A delivery aircraft's lower shell, 1.6 mm thick, has an opening on its right side where the rear arm passes out, and this panel closes it flush with the curved skin. Take the arm's axis as x, outward from the aircraft's middle, with y forward and z up. The arm is a 30 mm tube, and slides through a rubber sleeve, 29.2 mm inside and 33.2 mm outside when free, which is glued into this panel. The shell ends at a seam at z = 24, where a seal reaches 6 mm down inside. The opening is about 60 mm wide at the seam and about 80 mm long, seen square to a plane tilted 45 degrees. The panel also carries a blunt stub foot, on an axis from (179, 21, -41) to (198, -4, -41). It meets rain, 80 km/h air and handling knocks; 100 are needed a year.

The panel has to follow a doubly curved skin, carry a stub and pass a tube, all in one piece. At 100 a year no mould pays for that, so it is printed in PA12 powder.

The outer face continues the shell's surface, with a 0.8 mm gap round the edge. Behind it a flange laps 6 mm under the shell, 0.1 mm clear for adhesive, so the panel is bonded from inside and can't be pushed out through its opening. It is 3.3 mm thick in the middle, which leaves the flange 1.6 mm, like the shell.

From 7 mm below the seam upward I cut the inside back to a 1.5 mm wall without flange, because the seal runs there. The arm's hole is 33 mm, so it grips the 33.2 mm sleeve lightly while the glue sets. Once the 30 mm arm is through, the sleeve's 2 mm wall has 1.5 mm of room, and is squeezed by a quarter. The foot is a solid cone, 25 mm across at its root and rounded to a 5.5 mm radius at its tip.

The part in build123d (millimetres):

```python
"""Right foot panel."""

import functools
import math
from build123d import *

HOVER = 489
REAR_SPAN, FRONT_SPAN, WHEELBASE, FRONT_DROP, SWEEP = 1300, 1125, 900, 218, 28
BODY_PITCH, DECK_PITCH = 17, 25
LEVEL = Pos(0, -WHEELBASE / 2, HOVER)  # on the rear arms' axis
BODY = LEVEL * Rot(-BODY_PITCH, 0, 0)  # square to the seam
FRONT = LEVEL * Pos(0, 0, -FRONT_DROP)  # level with the front arms
SIDES = (-1, 1)  # left, right
WALL, BOND = 1.6, 0.1
SEAM, CROWN, CROWN_Y, CROWN_SCALE = 24, 282, 445, (0.22, 0.1)  # crown
RIM = [(0, -127), (67, -124), (129, -108), (174, -85), (201, -44), (213, 22), (229, 118), (243, 251),
       (251, 402), (252, 552), (238, 655), (201, 743), (149, 808), (75, 841), (0, 849)]
KEEL = [(0, 32), (50, 32), (100, 32), (145, 32), (172, 40), (173, 95), (174, 166), (176, 260),
        (176, 354), (176, 430), (173, 464), (150, 477), (100, 480), (50, 480), (0, 480)]
RISE = (0, 0.4, 0.8, 1, 1)
TUMBLE = {1: ((0, 0.015, 0.1, 0.55, 1), (0, 0.02, 0.44, 0.66, 1), (0, 0.01, 0.13, 0.55, 1)),  # side, rear, front
          -1: ((0, 0.02, 0.19, 0.59, 1), (0, 0.01, 0.15, 0.55, 1), (0, 0.01, 0.36, 0.75, 1))}
WATERLINES = (0, 0.08, 0.18, 0.3, 0.42, 0.54, 0.66, 0.78, 0.9, 1)
SEAL_H = 12
PANEL = [(-38, 185, 0), (-30, 146, 30), (-12, 119, 25), (-9, 84, 14), (30, 84, 18), (42, 112, 30), (28, 150, 40), (26, 185, 0)]
PANEL_TILT, PANEL_FROM, PANEL_GAP, PANEL_LAP = 45, 110, 0.8, 6
FOOT_ROOT, FOOT_TIP, FOOT_R, FOOT_SEAM = (179, 21, -41), (198, -4, -41), (12.5, 5.5), (1.5, 0.8, 0.6)  # seam: distance, width, depth
ARM_HOLE = 33
CLAMPS_AT = (500, 575)
BELLY = -50
CUT = Mode.SUBTRACT


def polar(r, angle):
    return r * math.cos(math.radians(angle)), r * math.sin(math.radians(angle))


def facing(at, way):
    return Plane(at, z_dir=way).location


def point(place, *at):
    return (place * Pos(*at)).position


def block(x, y, z):
    """A box between two values on each axis."""
    return Solid.make_box(abs(x[1] - x[0]), abs(y[1] - y[0]), abs(z[1] - z[0]), Plane((min(x), min(y), min(z))))


def rod(d, start, end):
    along = Vector(end) - Vector(start)
    return Solid.make_cylinder(d / 2, along.length, Plane(start, z_dir=along))


def rounded(points):
    """A polygon of (x, y, corner radius) points."""
    face = Face(Wire.make_polygon([p[:2] for p in points]))
    for x, y, radius in points:
        if radius:
            face = face.fillet_2d(radius, [face.vertices().sort_by_distance((x, y, 0))[0]])
    return face if face.normal_at().Z > 0 else -face


def bezier(poles, t):
    return sum(math.comb(4, i) * t**i * (1 - t) ** (4 - i) * v for i, v in enumerate(poles))


def outline(half, station):
    poles = half + [(-x, y) for x, y in half[-2:0:-1]]
    k, f = math.floor(station), station % 1
    weights = ((1 - f) ** 3, 3 * f**3 - 6 * f * f + 4, -3 * f**3 + 3 * f * f + 3 * f + 1, f**3)
    return [sum(w * poles[(k - 1 + j) % len(poles)][i] for j, w in enumerate(weights)) / 6 for i in (0, 1)]


def surface(half, station, t):
    """The upper (1) or lower (-1) skin, from the seam (t = 0) to the flat of the crown or belly (t = 1)."""
    x, y = outline(RIM, station)
    flat = (CROWN_SCALE[0] * x, CROWN_Y + CROWN_SCALE[1] * (y - CROWN_Y)) if half > 0 else outline(KEEL, station)
    side, rear, front = (bezier(poles, t) for poles in TUMBLE[half])
    k = (y - RIM[0][1]) / (RIM[-1][1] - RIM[0][1])
    x, y = x + (flat[0] - x) * side, y + (flat[1] - y) * (rear + (front - rear) * k * k * (3 - 2 * k))
    slope = math.radians(DECK_PITCH - BODY_PITCH)
    top = CROWN if half > 0 else BELLY / math.cos(slope) - y * math.tan(slope)
    return Vector(x, y, SEAM + (top - SEAM) * bezier(RISE, t))


def normal(half, station, t, step=1e-5):
    along = surface(half, station + step, t) - surface(half, station - step, t)
    return (along.cross(surface(half, station, t + step) - surface(half, station, t - step)) * half).normalized()


def skin(half, station, t, out=0.0):
    return surface(half, station, t) + normal(half, station, t) * out


@functools.cache
def hull(half, out=0.0, skirt=0.0, rim=SEAM):
    """One half of the body as a solid, grown by out; a skirt runs on below the seam."""
    stations = range(2 * len(RIM) - 2)
    rings = [[skin(half, s, t, out) for s in stations] for t in WATERLINES]
    rings[0] = [Vector(p.X, p.Y, rim) for p in rings[0]]
    if skirt:
        slopes = [surface(half, s, 0.001) - surface(half, s, 0) for s in stations]
        rings.insert(0, [p - slope * (skirt / slope.Z) for p, slope in zip(rings[0], slopes)])
    knots = list(range(len(stations) + 1))
    return Solid.make_loft([Wire([Edge.make_spline(ring, periodic=True, parameters=knots)]) for ring in rings])


IN_BODY = BODY.inverse()
PANEL_PLANE = Plane((0, 0, 0), x_dir=(0, 1, 0), z_dir=(polar(1, PANEL_TILT)[0], 0, -polar(1, PANEL_TILT)[1]))
PODS = [*(LEVEL * Pos(s * REAR_SPAN / 2, 0, 0) * Rot(0, 0, 90 + s * 90) for s in SIDES),
        *(FRONT * Pos(s * FRONT_SPAN / 2, WHEELBASE, 0) * Rot(0, 0, 90 + s * (90 + SWEEP)) for s in SIDES)]


def panel_prism(grow):
    face = rounded(PANEL)
    face = Face(face.outer_wire().offset_2d(grow)) if grow else face
    return Solid.extrude(PANEL_PLANE.offset(PANEL_FROM) * face, PANEL_PLANE.z_dir * 110)


def arm_passage(k):
    place = IN_BODY * PODS[k]
    return rod(ARM_HOLE, point(place, 340, 0, 0), point(place, CLAMPS_AT[0], 0, 0))


def foot(grow=0.0):
    root, tip = Vector(FOOT_ROOT), Vector(FOOT_TIP)
    with BuildPart(mode=Mode.PRIVATE) as cone:
        with BuildSketch(Plane.XZ):
            with Locations((0, (tip - root).length)):
                Circle(FOOT_R[1] + grow)
            Circle(FOOT_R[0] + grow)
            make_hull()
            split(bisect_by=Plane.YZ)
        revolve(axis=Axis.Z)
    return facing(root, tip - root) * cone.part


@functools.cache
def foot_panel():
    """Let into the shell round the rear spar, and bonded from inside by its flange."""
    below_seal, (away, width, depth) = SEAM - SEAL_H / 2 - 1, FOOT_SEAM
    with BuildPart() as panel:
        add(panel_prism(PANEL_LAP) & hull(-1, -WALL - BOND))
        add(panel_prism(-PANEL_GAP) & hull(-1))
        add(foot(away + width) - foot(away) - hull(-1, -depth), mode=CUT)
        add(foot())
        add(hull(-1, -2 * WALL - BOND), mode=CUT)
        add(block((0, CROWN), (-60, 60), (below_seal, 2 * SEAM)) & hull(-1, -WALL + BOND), mode=CUT)
        add(arm_passage(1), mode=CUT)
    return panel.part


result = foot_panel()
```
